Two of these hang a vehicle's steering column from its mast, one on each side.

- Datum: the column's axis, at the lower end of its 30 mm tube. Heights run up the axis.
- The mast's leg is an aluminium tube, 32 x 2.5 mm, parallel to the column with its axis 124.4 mm away. It starts to bend at height 77.
- The column's side plate, 4 mm thick, lies flat against this part. It has four M6 screws, 32 and 70 mm from the axis, at heights 26 and 94.
- A booted universal joint, 36 mm across, turns below height 0.
- The two parts stand in a V, each 53 degrees from straight back.
- Load: 300 N fore and aft on the grips, up to 220 mm above the column's middle.
- The column must line up with a bush at its foot, although the mast is welded.
- 200 a year, used outdoors.

A driver hauling on the grips makes 300 N x 0.22 m = 66 N m at the column. Two plates in a V share it in their own planes, at about 56 N m each, so neither has to bend across its thickness.

That allows plain 4 mm 5052-H32 sheet, cut by laser and welded edge-on to the leg. At the inner screws the plate is about 120 mm deep, and the stress stays under 10 MPa.

The welded edge is 164 mm long, from 83 below the datum to 81 above it. It reaches down the leg because the leg starts to bend at 77. The lower edge slants outward and keeps clear of the universal joint. The inner edge stops 22 mm from the axis, 7 mm off the column's tube.

Welding moves the mast, and the two faces of the V, not the screws, fix the column's place and lean. So the mast is straightened until both plates lie flat on a jig that stands in the column's foot, and the four 6.6 mm holes are then drilled from it.

CAD program (FreeCAD, mm):

```python
"""Mast gusset. Its origin is on the column's axis, 553 below the brief's datum; x runs out to the mast's leg and y up the column."""

import math
import FreeCAD as App
import Part
from FreeCAD import Vector

MAST_D = 32
MAST_X = 100
COLUMN = 74
CLEAR = {3: 3.4, 4: 4.5, 5: 5.5, 6: 6.6, 8: 9, 10: 11}


def outline(corners):
    """A face from corners (x, y); a third number rounds the corner or, if negative, chamfers it."""
    points, marks = [Vector(c[0], c[1], 0) for c in corners], []
    for k, p in enumerate(points):
        r = corners[k][2] if len(corners[k]) > 2 else 0
        a, b = (points[k - 1] - p).normalize(), (points[(k + 1) % len(points)] - p).normalize()
        half = a.getAngle(b) / 2
        back = r / math.tan(half) if r > 0 else -r
        marks.append((p + a * back, p + (a + b).normalize() * (r / math.sin(half) - r) if r > 0 else None, p + b * back))
    edges = []
    for (start, crown, end), (following, _, _) in zip(marks, marks[1:] + marks[:1]):
        if (end - start).Length > 1e-6:
            edges.append(Part.makeLine(start, end) if crown is None else Part.Arc(start, crown, end).toShape())
        if (following - end).Length > 1e-6:
            edges.append(Part.makeLine(end, following))
    return Part.Face(Part.Wire(edges))


def holes(shape, points, d, z=(-1, 99)):
    """Feature: holes along z."""
    return shape.cut([Part.makeCylinder(d / 2, z[1] - z[0], Vector(x, y, z[0])) for x, y in points])


GUSSET_T = 4
WING_BOLTS = [(r, v) for r in (32, 70) for v in (579, 647)]
GUSSET_REACH = math.hypot(MAST_X, COLUMN)

edge = GUSSET_REACH - MAST_D / 2
profile = outline([(22, 560, 4), (70, 500, 30), (78, 470, 2), (edge, 470), (edge, 634), (edge - 22, 668, 15), (22, 668, 4)])
part = profile.extrude(Vector(0, 0, GUSSET_T))
part = holes(part, WING_BOLTS, CLEAR[6])

result = part
Part.show(result)
```
